The backbone of a rubber-track frame holds the road wheels' axles and hangs under the hull. Measured in mm aft and up from the first axle:

- Six welded cross axles, 24.8 diameter, at 0, 165, 330, 495, 660 and 825.
- A flat cap, 3 thick, is welded on each end and closes it.
- Wheel rims on both sides leave 60 between them.
- On top, at height 71.5: a hull mount centred at 83, and a 60 wide tensioner tube from 333 to 808, which carries the rear mount at 735.
- The track's guide horns pass beneath, tips at -47.5.
- The rear idler, radius 117, has its centre at height 111.5. It draws in to 944 while the track is fitted.
- Load: one side of the laden machine, 2.7 kN, on any one axle.
- Mud and water; 200 a year.

Between the wheel rims there is room for 60 mm, so I use hollow section 50 mm wide, 5 mm clear on each side. It is 90 mm high: from the mounts' height down to 18.5 mm below the axles, which leaves 6 mm of metal under their holes and 29 mm above the horns. With a 3 mm wall, 2.7 kN midway between the mounts gives 2,700 x 652 / 4 = 440 N m, under 40 MPa even at an axle hole.

Both ends are sawn at 20 degrees, parallel to each other. At the rear this matters: a square end of the same mean length would put its top corner 114 mm from the drawn-in idler's centre, inside the 117 mm rim. The slant leaves about 13 mm, and nearly 10 mm with the 3 mm cap on.

The 25 mm axle holes go through both walls in one jig, so the wheels line up. An 8 mm hole underneath vents and drains the tube. S235, powder coated after welding.

The part in build123d (millimetres):

```python
"""Track beam. y runs aft and z up; the origin is at mid-height, 445 aft of the first axle and 26.5 above it."""

from math import cos, radians, sin
from build123d import *

FRAME_WALL = 3
CARCASS = 14
LUG_H = 12
WHEEL_R = 68
WHEEL_FIRST_Y = -445
WHEEL_PITCH = 165
WHEEL_COUNT = 6
BEDDING = 0.5  # how far the road wheels press into the rubber
WHEEL_Z = LUG_H + CARCASS + WHEEL_R - BEDDING
WHEEL_YS = [WHEEL_FIRST_Y + k * WHEEL_PITCH for k in range(WHEEL_COUNT)]
AXLE_D = 25
BEAM_W, BEAM_H, BEAM_Z, BEAM_YS, BEAM_MITRE = 50, 90, 120, (-482, 392), 20


def polar(r, angle, centre=(0, 0)):
    return centre[0] + r * cos(radians(angle)), centre[1] + r * sin(radians(angle))


def holes(plane, points, d, depth):
    """Round holes from plane, depth along its normal."""
    extrude([plane * Face(Wire.make_circle(d / 2)).moved(Pos(*p)) for p in points], depth, dir=plane.z_dir, mode=Mode.SUBTRACT)


def box_section(w, h, wall):
    """Cold-formed hollow section."""
    with BuildSketch() as section:
        RectangleRounded(w, h, 2 * wall)
        RectangleRounded(w - 2 * wall, h - 2 * wall, wall, mode=Mode.SUBTRACT)
    return section.sketch


def across(x):
    """The plane at x, sketched in y and z, with its normal toward +x."""
    return Plane.YZ.offset(x)


def level(z):
    return Plane.XY.offset(z)


BEAM_VENT_Y = WHEEL_YS[2] + WHEEL_PITCH / 2
VENT_D = 8

with BuildPart() as part:
    extrude(Plane.XZ * box_section(BEAM_W, BEAM_H, FRAME_WALL), BEAM_H - BEAM_YS[0], both=True)
    for y, keep in zip(BEAM_YS, (Keep.TOP, Keep.BOTTOM)):
        split(bisect_by=Plane((0, y, 0), z_dir=(0, *polar(1, BEAM_MITRE))), keep=keep)
    holes(across(-BEAM_W / 2), [(y, WHEEL_Z - BEAM_Z) for y in WHEEL_YS], AXLE_D, BEAM_W)
    holes(level(-BEAM_H / 2), [(0, BEAM_VENT_Y)], VENT_D, FRAME_WALL)

result = part.part
```
